- A lifter's ball screw hangs from a bearing at the mast's top. This piece holds that bearing, and a ring load cell under it, below the top plate.
- Datum: the top plate's underside, on the screw's axis.
- Top plate: 12 mm thick, with a 44 mm recess 5.3 mm deep. Three M5 screws come down on a 53 mm circle, one of them in front.
- Bearing: 15 x 35 x 15.9 mm, its top 5 mm above the datum. It must slide, so that the cell feels the whole load.
- Load cell: 35 mm outside, 24 mm inside, 10 mm high, with a 3 mm lead to the rear.
- Load: 1.3 kN down in use, 3 kN at the end buffers.
- Room: the slide can rise to 18 mm below the datum. Further down there is only its 46 mm pocket, 8 mm deep. The end cap of its upper ball carriage, 42 mm wide and from 27 mm behind the axis rearward, rises to 15.25 mm below the datum.
- Buffers: two of rubber, 20 mm across and 30 mm long, hang from the top plate 42 mm left and right of the axis. They give 12 mm.
- Ten a year.

Bearing and cell are stacked in one 35.02 mm bore, so the bearing's ring slides and passes its load to the cell. The cell rests on a shoulder with a 29 mm opening. At 3 kN the shoulder's 254 mm², inside its broken edge, sees 12 MPa.

The outside follows the slide's room below the plate. A 64 mm flange, 15 mm thick, takes the M5 threads and ends 3 mm above the highest slide position. Below it the body narrows to 44 mm and ends 25 mm under the plate, inside the slide's pocket.

A plain round flange would be too wide on three sides. It would touch both buffers, which swell to at least 26 mm when squeezed by 12 mm and so would press 3 mm into its place, and it would clear the ball carriage's end cap by only 0.25 mm. So the flange has two hollows of 16 mm radius about the buffers' axes and a flat 25 mm behind the screw's axis, all through its full thickness. That leaves 3 mm round a buffer swollen to 26 mm, 2 mm ahead of the end cap, and 4.7 mm of metal between a hollow and the nearest M5 thread.

A 43.96 mm spigot centres the holder in the plate. It is turned in the same chucking as the bearing's bore, so the screw hangs true to the mast.

A 7 mm slot at the rear lets the lead out. It starts above the shoulder and leaves that ring whole. The material is 6061-T6, anodised with the fits masked.

The part in OpenSCAD (millimetres):

```openscad
// Bearing holder. z = 0 is its lower end, 25 below the top plate's underside; +y is the rear.

$fn = 180;
eps = 0.01;

FIT = 0.04;
TIGHT = 0.02;
LEAD_IN = 0.5;

JOURNAL = 15;
TOP_BEARING = [JOURNAL, 35, 15.9];
HOLDER_D = 64;
HOLDER_H = 15;
HOLDER_SPIGOT = 44;
HOLDER_PILOT = 5;
HOLDER_PCD = 53;
HOLDER_SCREW = 5;
TOP_BORE = 29;
CELL_H = 10;
CELL_SLOT = 7;  // the lead's way out of the holder
CELL_SLOT_Z = 8;
BUFFER_PCD = 84;  // hollows in the flange, where the squeezed buffers swell
BUFFER_ROOM = 32;
HOLDER_FLAT = 25;  // from the axis to the flange's flat, ahead of the ball carriage's end cap

FLANGE_TOP = CELL_H + HOLDER_H;
TOP = FLANGE_TOP + HOLDER_PILOT;
SEAT_Z = TOP - CELL_H - TOP_BEARING[2];

module turned_body() {
    spigot = HOLDER_SPIGOT / 2;
    flange = HOLDER_D / 2;
    pilot = (HOLDER_SPIGOT - FIT) / 2;
    bore = TOP_BORE / 2;
    seat = (TOP_BEARING[1] + TIGHT) / 2;
    c = LEAD_IN;

    rotate_extrude()
        polygon([
            // outside, upward
            [spigot - c, 0], [spigot, c], [spigot, CELL_H],
            [flange - c, CELL_H], [flange, CELL_H + c],
            [flange, FLANGE_TOP - c], [flange - c, FLANGE_TOP],
            [pilot, FLANGE_TOP], [pilot, TOP - c], [pilot - c, TOP],
            // inside, downward
            [seat + c, TOP], [seat, TOP - c], [seat, SEAT_Z],
            [bore + c, SEAT_Z], [bore, SEAT_Z - c],
            [bore, c], [bore + c, 0]
        ]);
}

// Upright holes through the flange, evenly spread on a pitch circle.
module flange_holes(d, pcd, count, start = 0) {
    for (k = [0 : count - 1])
        rotate([0, 0, start + 360 * k / count])
            translate([pcd / 2, 0, CELL_H - eps])
                cylinder(d = d, h = HOLDER_H + 2 * eps);
}

difference() {
    turned_body();

    translate([-CELL_SLOT / 2, 0, CELL_SLOT_Z])
        cube([CELL_SLOT, HOLDER_D, HOLDER_D]);

    translate([-HOLDER_D / 2 - eps, HOLDER_FLAT, CELL_H - eps])
        cube([HOLDER_D + 2 * eps, HOLDER_D, HOLDER_H + 2 * eps]);

    flange_holes(HOLDER_SCREW, HOLDER_PCD, 3, -90);
    flange_holes(BUFFER_ROOM, BUFFER_PCD, 2);
}
```
